- Seals three flat joints on a servo motor against hose water and oil mist: two connectors on their seats, and a hollow connector base on the motor's housing.
- Datum for each joint: centre of its wire opening.
- All three joints are clamped by M3 screws on a 31 mm square.
- Connector flanges are 38 mm square. Their round tails, 24 mm on one and 20 mm on the other, pass through the joint.
- The hollow base is 40.6 mm square, with walls about 2.8 mm thick at its foot. Its hollow is a cross, 35 mm long and 24 mm wide each way, between four screw columns with 3.4 mm holes.
- The housing's flat under the base is 38.6 mm wide, between two grooves whose edges are rounded by 0.5 mm.
- Clamped gap: 0.8 mm.
- Assembly is by hand, and mix-ups should be impossible.
- 30,000 a year in total.

Since all three joints share one screw pattern, one gasket can serve them all, and the assembler cannot pick the wrong one. It is cut from 1 mm nitrile sheet on a steel-rule die; nitrile stands the oil, and the 0.8 mm gap squeezes it by 20 %.

The hollow base sets the outside. At 40.4 mm square, the gasket covers nearly the whole of its thin wall and stops just inside its edge. Under the smaller connector flanges it shows by 1.2 mm, which does no harm.

The larger tail sets the centre hole: 25 mm, for half a millimetre of clearance round 24 mm. Between that hole and each 3.2 mm screw hole, 7.8 mm of rubber remains, so under the two connectors water that creeps down a screw still has a wide band to cross.

With a hollow 35 mm long and 24 mm wide, the joint under the base is too weak. Along the two grooves, the housing's flat ends 18.8 mm from the centre and the base's wall begins at 17.5 mm, so only 1.3 mm of rubber is pinched. Between each of the base's screw holes and its hollow, it is 1.8 mm. That is too little to trust against hose water, and no shape of gasket can widen it. The base's designer is therefore asked to shrink the hollow at its foot to a cross 32 mm long and 22 mm wide each way, which gives 2.8 mm in both places and still clears the 24 mm tail. The gasket's round hole lies wholly within that smaller cross, so there is rubber under all of the added metal.

The part in build123d (millimetres):

```python
"""Socket gasket."""

from build123d import *

GASKET_T = 1
PEDESTAL_W = 40
SOCKET_PITCH = 31
SOCKET_HOLE = 25


def square(pitch):
    return [(a * pitch / 2, b * pitch / 2) for a, b in ((1, 1), (-1, 1), (-1, -1), (1, -1))]


with BuildPart() as gasket:
    with BuildSketch():
        RectangleRounded(PEDESTAL_W + 0.4, PEDESTAL_W + 0.4, 4)
        Circle(SOCKET_HOLE / 2, mode=Mode.SUBTRACT)
        with Locations(*square(SOCKET_PITCH)):
            Circle(1.6, mode=Mode.SUBTRACT)
    extrude(amount=GASKET_T)

result = gasket.part
```
